We need a carriage for 15 kg that may hang out sideways, and for 500 N pressed on top. It straddles a beam 40 mm wide and 49.5 mm high, with a channel 26 mm wide and 3.5 mm deep along its top. Datum: the beam's underside z = 0, its middle y = 0. The machine frame lies at z = 0, and nothing may stand above z = 75.

- Four rollers, 17 × 8 mm, on upright axles at y = ±27.5, centred on z = 45, with 4.5 mm spacers above. One row has 5 mm axles, the other 8 mm bushes with 0.6 mm eccentricity.
- Two ball blocks a side, at x = ±28.5, z = 14.5, faces at y = ±29.5, with M3 threads on 16 × 15 mm and shims of 0.3 to 0.7 mm.
- A belt adjuster from each end: body 28 mm wide, z = 52.1 to 59.1, ears 42 mm across, a 25 mm clamp plate below, which runs in the beam's channel and reaches down to z = 46.9. Two M4 at y = ±17.5, z = 55.6 draw it inward against 995 N. M3 threads in its top, at y = ±10.3, can lock it.
- End caps, screwed to each end with M3 at y = ±27.5, z = 57 and at y = ±33.8, z = 14.5.

1,000 a year.

Deck, flanks and adjuster slot are the same all along, so the carriage is a 6063 extrusion sawn to 125 mm.

The rollers reach out to y = 36. Above z = 26 the flanks are therefore at most 3 mm thick, with their inner faces at y = 37. Below the rollers they thicken inward to y = 30, which leaves 0.5 mm for a middle shim at the ball blocks. All these seats are milled in one setting, so the shims only have to match the rollers' adjustment. The M3 heads are sunk 5 mm into the 10 mm flank.

The deck runs from z = 53.5 to 66, deep enough to guide the axles and sink their heads. One row of axle holes is 5 mm. The other is 8 mm and bored 0.6 mm off, to suit the bushes.

A T-slot holds the adjusters. Its lips also catch them when the belt tips them. Pockets 23 mm deep at each end take the ears, and the M4 threads start in their floors. Four slots in the top give access to the lock threads.

The part in CadQuery (millimetres):

```python
"""Reinforced carriage."""

import math
import cadquery as cq

PITCH = {3: 0.5, 4: 0.7, 5: 0.8}
CLEAR = {3: 3.4, 4: 4.5, 5: 5.5}
CBORE = {3: 6, 4: 7.5}
BELT_PITCH = 3
TEETH = 40
BELT_BACK = 0.6
PITCH_R = TEETH * BELT_PITCH / (2 * math.pi)
AXIS_Z = 32.5
BELT_Z = round(AXIS_Z + PITCH_R, 1)
BELT_TOP = BELT_Z + BELT_BACK
SIDE_SLOT_Z = 14.5
BAND_DEEP = 0.4
CAR_W, CAR_TOP, DECK_Z, CAR_BOTTOM, CAR_WALL, CAR_EDGE = 80, 66, 53.5, 26, 3, 2.5
TRAY_DEEP, MID_LINE_W = 0.8, 6
FLANK_LINE_Z, FLANK_LINE_W, FLANK_LINE_DEEP, FLANK_BAND_DEEP = 55.5, 2, 1.2, 0.5
DEEP_L, DEEP_TRAY, DEEP_BAND, DEEP_BOTTOM = 125, 26, (36.5, 45.5), 3
AXLE_Y = 27.5
DEEP_AXLES = (-46.5, 46.5)
AXLE_BORES = (13, 12)
DEEP_MOUNT_X = 21
FLAG_INSET, FLAG_Y, FLAG_TAP = 5.5, 33, 5  # M3 at the corners for a switch flag
DEEP_FLANK_HOLES = [(0, 34)]
CAP_SCREW_Y, CAP_SCREW_Z, CAP_TAP = 27.5, 57, 5.8  # M3
ROLLER_BORE = 5
AXLE_SEAT = 61.7
ECCENTRIC = 0.6  # a pin wrench turns the near row's bushes from above, and the axle screws lock them
BUSH_D = 8
BUSH_FLANGE_T = 1.5
BUSH_SEAT = AXLE_SEAT - BUSH_FLANGE_T
CLAMP_W = 25
CLAMP_SQUEEZE = 0.1  # of the belt, when the two rims beside it are screwed down on the plate's flats
CLAMP_SCREW_Y = 10.3
ADJUSTER_W = 28
ADJUSTER_H = 7
ADJUSTER_PLAY = 0.2
ADJUSTER_UNDER = BELT_TOP - CLAMP_SQUEEZE
ADJUSTER_TOP = ADJUSTER_UNDER + ADJUSTER_H
TENSION_Y, TENSION_Z, TENSION_TAP = 17.5, ADJUSTER_UNDER + ADJUSTER_H / 2, 15
EAR_WAY_DEEP, EAR_WAY_FOOT = 23, 46
T_SLOT_Y, T_SLOT_LIP_Z = 21, (50.2, 51.8)  # with its adjuster down on these lips, a clamp plate still runs clear of the floor of the beam's channel
LOCK_SLOT_X, LOCK_SLOT_RUN, LOCK_SLOT_SEAT = 49, 6, 63.2
LOWER_SCREW_Y = 33.8
RUNNER_H = 10
RUNNER_X, RUNNER_SINK = 28.5, 5
RUNNER_SCREWS = [(i * 8, k * 7.5) for i in (-1, 1) for k in (-1, 1)]
RAIL_SEAT_Y = 19.5
RUNNER_FACE = RAIL_SEAT_Y + RUNNER_H
PACK_T = 0.5
RUNNER_SEAT = RUNNER_FACE + PACK_T
PX = (1, 0, 0)
PY = (0, 1, 0)
NY = (0, -1, 0)
PZ = (0, 0, 1)
SIDES = (-1, 1)


def facing(way, point):
    """A workplane at point whose z points along way."""
    return cq.Workplane(cq.Plane(origin=point, xDir=PY if way[0] else PX, normal=way))


def drill_depth(m, depth):
    return round(depth + 1.5 * PITCH[m] + 0.15, 1)


def tapped(places, m, depth):
    return places.cboreHole(m - PITCH[m], m, depth, drill_depth(m, depth))


def both_sides(half):
    """A closed outline from its right half."""
    return half + [(-u, v) for u, v in reversed(half) if u]


def carriage_channel(length, tray, band, runner_face):
    """The extruded channel, with a T-slot for the belt adjusters. runner_face: the flanks go on down, thickened inward to this y, for the ball blocks."""
    y, inner = CAR_W / 2, CAR_W / 2 - CAR_WALL
    foot = [(inner, CAR_BOTTOM), (runner_face + 0.5, CAR_BOTTOM), (runner_face, CAR_BOTTOM - 0.5), (runner_face, DEEP_BOTTOM + 1),
            (runner_face + 1, DEEP_BOTTOM), (y, DEEP_BOTTOM)]
    half = [(inner, DECK_Z), *foot, (y, CAR_TOP - CAR_EDGE), (y - CAR_EDGE, CAR_TOP), (tray / 2, CAR_TOP), (tray / 2, CAR_TOP - TRAY_DEEP)]
    mouth, slot = CLAMP_W / 2 + ADJUSTER_PLAY, ADJUSTER_W / 2 + ADJUSTER_PLAY
    t_slot = [(mouth, T_SLOT_LIP_Z[0]), (mouth, T_SLOT_LIP_Z[1]), (slot, T_SLOT_LIP_Z[1]), (slot, ADJUSTER_TOP)]
    end = cq.Workplane("YZ", origin=(-length / 2, 0, 0))
    return (
        end.polyline(both_sides(half)).close().extrude(length)
        .edges(cq.selectors.BoxSelector((-1, -inner - 1, DECK_Z - 0.1), (1, inner + 1, DECK_Z + 0.1)))
        .fillet(2)
        .copyWorkplane(end)
        .pushPoints([(0, (DECK_Z + T_SLOT_LIP_Z[0]) / 2)])
        .rect(2 * T_SLOT_Y, DECK_Z - T_SLOT_LIP_Z[0])
        .extrude(length)
        .copyWorkplane(end)
        .polyline(both_sides(t_slot)).close()
        .cutBlind(length)
        .copyWorkplane(end)
        .pushPoints([(s * y, FLANK_LINE_Z) for s in SIDES])
        .rect(2 * FLANK_LINE_DEEP, FLANK_LINE_W)
        .cutBlind(length)
        .copyWorkplane(end)
        .pushPoints([(s * y, sum(band) / 2) for s in SIDES])
        .rect(2 * FLANK_BAND_DEEP, band[1] - band[0])
        .cutBlind(length)
        .copyWorkplane(end)
        .pushPoints([(0, CAR_TOP - TRAY_DEEP)])
        .rect(MID_LINE_W, 2 * BAND_DEEP)
        .cutBlind(length)
    )


def axle_holes(axles, side):
    """The near row is bored off the rollers' places by the bushes' eccentricity."""
    return [(x + ECCENTRIC * (side < 0), side * AXLE_Y) for x in axles]


def corners(x, y):
    return [(i * x, k * y) for i in SIDES for k in SIDES]


AXLE_ROWS = (BUSH_D, BUSH_SEAT), (ROLLER_BORE, AXLE_SEAT)  # reamed hole and counterbore's floor of the near and the far row
EAR_WAY_R = ADJUSTER_H / 2 + ADJUSTER_PLAY
EAR_WAY = (2 * (TENSION_Y + EAR_WAY_R), TENSION_Z + EAR_WAY_R - EAR_WAY_FOOT)
EAR_WAY_Z = EAR_WAY_FOOT + EAR_WAY[1] / 2
TOP = facing(PZ, (0, 0, CAR_TOP))


def deck_holes(body, length, axles, bores, flank_holes):
    """Seats of the roller axles and bushes, and threads for the cap screws and in the flank."""
    for side, bore, (d, seat) in zip(SIDES, bores, AXLE_ROWS):
        body = (
            body.copyWorkplane(TOP)
            .pushPoints(axle_holes(axles, side))
            .cboreHole(d, bore, CAR_TOP - seat, CAR_TOP - DECK_Z)
        )
        end = facing((side, 0, 0), (side * length / 2, 0, CAP_SCREW_Z))
        body = tapped(body.copyWorkplane(end).pushPoints([(s * CAP_SCREW_Y, 0) for s in SIDES]), 3, CAP_TAP)
    return body.copyWorkplane(facing(NY, (0, -CAR_W / 2, 0))).pushPoints(flank_holes).hole(3, CAR_WALL)


def short_deck(body, length, mount_x):
    """Ways for the belt adjusters' ears, and threads for tension screws, load and switch flag."""
    ear_way = cq.Sketch().rect(*EAR_WAY).vertices().fillet(EAR_WAY_R)
    for side in SIDES:
        end = facing((side, 0, 0), (side * length / 2, 0, EAR_WAY_Z))
        body = body.copyWorkplane(end).placeSketch(ear_way).cutBlind(-EAR_WAY_DEEP)
        floor = facing((side, 0, 0), (side * (length / 2 - EAR_WAY_DEEP), 0, TENSION_Z))
        body = tapped(body.copyWorkplane(floor).pushPoints([(s * TENSION_Y, 0) for s in SIDES]), 4, TENSION_TAP)
    body = body.copyWorkplane(TOP).pushPoints(corners(mount_x, AXLE_Y)).hole(5, CAR_TOP - DECK_Z)
    return tapped(body.copyWorkplane(TOP).pushPoints(corners(length / 2 - FLAG_INSET, FLAG_Y)), 3, FLAG_TAP)


LOCK_SLOTS = corners(LOCK_SLOT_X, CLAMP_SCREW_Y)
RUNNER_HOLES = [(s * RUNNER_X + x, z) for s in SIDES for x, z in RUNNER_SCREWS]  # about SIDE_SLOT_Z

part = carriage_channel(DEEP_L, DEEP_TRAY, DEEP_BAND, RUNNER_SEAT)
part = deck_holes(part, DEEP_L, DEEP_AXLES, AXLE_BORES, DEEP_FLANK_HOLES)
part = short_deck(part, DEEP_L, DEEP_MOUNT_X)
for width, floor in ((CBORE[3], LOCK_SLOT_SEAT), (CLEAR[3], ADJUSTER_TOP)):
    part = (
        part.copyWorkplane(TOP)
        .pushPoints(LOCK_SLOTS)
        .slot2D(LOCK_SLOT_RUN + width, width)
        .cutBlind(-(CAR_TOP - floor))
    )
for s in SIDES:
    part = (
        part.copyWorkplane(facing((0, s, 0), (0, s * CAR_W / 2, SIDE_SLOT_Z)))
        .pushPoints(RUNNER_HOLES)
        .cboreHole(CLEAR[3], CBORE[3], RUNNER_SINK, CAR_W / 2 - RUNNER_SEAT)
    )
    end = facing((s, 0, 0), (s * DEEP_L / 2, 0, SIDE_SLOT_Z))
    part = tapped(part.copyWorkplane(end).pushPoints([(k * LOWER_SCREW_Y, 0) for k in SIDES]), 3, CAP_TAP)

result = part
```
